- Carries a wire feeder behind the elbow of a welding robot. The feeder and its mounts weigh 7 kg; allow for four times that when the arm brakes.
- Datum: the centre of four M6 threads, 22 mm along by 44 across, in the top of a cast shelf. The shelf is 70 wide and ends 25 behind the datum. The elbow's round body begins 28 in front.
- The feeder's centre of mass is 69 behind the datum and about 140 above the shelf's top.
- The feeder stands on two flat upright plates, 84 apart inside. Each has three M5 holes at 54 pitch, the middle one 91 behind the datum and 15 below the shelf's top.
- It should be possible to mount the feeder one pitch further back, with the cable bracket taken off.
- A cable bracket needs two M5 holes, 44 apart across, 206 behind.
- One per robot, 600 a year.

The feeder overhangs the shelf by 44 mm, or by 98 mm when it is mounted one pitch further back, and its centre of mass is 140 mm above the shelf. The arm brakes along the rail as well as up and down, so braking puts up to 275 N x 0.17 m = 47 N m into the rail at the shelf's edge. A flat strip 84 x 3 would see some 370 MPa there, and S235 yields at 235. Bent down at both sides into a channel 32 high, the same 3 mm sheet sees about 30 MPa. It sees more when the arm swings and brakes sideways, since that twists the channel with 275 N x 0.14 m = 38.5 N m. Its section is open, 138 mm long when laid flat and 3 thick, so the shear is 3 x 38,500 / (138 x 3²) = 93 MPa; S235 yields in shear at about 135.

The bends also give the sides that the feeder's plates need. The channel is 83.4 wide outside, to fit between them, and 77.4 inside, so it straddles the 70 mm shelf with 3.7 mm on each side. At a full 84 it would have no play between the plates, and bending can add 0.3 and the paint on both sides 0.2. Bent to 83.4 ±0.3, it is at most 83.9 wide over the paint. At its narrowest, the screws draw each plate in by less than 0.5.

It is 248 long, from 23 in front of the datum to 225 behind, which keeps it off the elbow and takes in the cable bracket's holes. Each side has four holes, not three, so the feeder can move back by one pitch.

S235 is laser-cut with all its holes and bent twice, with an inside radius of 3.

The model, in FreeCAD:

```python
"""Feeder rail. X points forward, Y across and Z up; the brief's datum, in the shelf's top, is at (-127, -20, 57)."""

import FreeCAD as App
import Part
from FreeCAD import Vector

CLEARANCE = {3: 3.4, 4: 4.5, 5: 5.5, 6: 6.6, 8: 9, 10: 11, 12: 13.5, 16: 18}


def corners(w, h):
    return tuple((u * w / 2, v * h / 2) for u, v in ((1, 1), (-1, 1), (-1, -1), (1, -1)))


SHEET_T, SHELF_Z, RAIL_Y, RAIL_W, RAIL_H, RAIL_X0, RAIL_X1 = 3, 57, -20, 84, 32, -104, -352
RAIL_PLAY = 0.6  # the feeder's plates are RAIL_W apart, and the rail between them is narrower, for bending (±0.3) and paint (0.2)
CHEEK_X = -218
RAIL_HOLE_Z = 42
RAIL_PITCH = 54
STRAP_X = -333


def block(w, h, r):
    """A block along the rail, from its lower edge up, with its two long top edges rounded."""
    bottom = SHELF_Z + SHEET_T - RAIL_H
    box = Part.makeBox(RAIL_X0 - RAIL_X1, w, h, Vector(RAIL_X1, RAIL_Y - w / 2, bottom))
    edges = [
        e for e in box.Edges
        if abs(e.CenterOfMass.z - bottom - h) < 0.01 and abs(abs(e.CenterOfMass.y - RAIL_Y) - w / 2) < 0.01
    ]
    return box.makeFillet(r, edges)


def top_hole(x, y, d):
    return Part.makeCylinder(d / 2, SHEET_T + 2, Vector(x, y, SHELF_Z - 1))


def side_hole(x):
    """A hole through both sides of the rail."""
    return Part.makeCylinder(CLEARANCE[5] / 2, RAIL_W + 2, Vector(x, RAIL_Y - RAIL_W / 2 - 1, RAIL_HOLE_Z), Vector(0, 1, 0))


RAIL_TOP_HOLES = [top_hole(-127 + x, RAIL_Y + y, CLEARANCE[6]) for x, y in corners(22, 44)]
RAIL_TOP_HOLES += [top_hole(STRAP_X, RAIL_Y + y, CLEARANCE[5]) for y in (-22, 22)]
RAIL_SIDE_HOLES = [side_hole(CHEEK_X + i * RAIL_PITCH) for i in (-2, -1, 0, 1)]  # with a spare place

width = RAIL_W - RAIL_PLAY
outside = block(width, RAIL_H, 2 * SHEET_T)
inside = block(width - 2 * SHEET_T, RAIL_H - SHEET_T, SHEET_T)

result = outside.cut(inside).cut(RAIL_TOP_HOLES + RAIL_SIDE_HOLES)
Part.show(result)
```
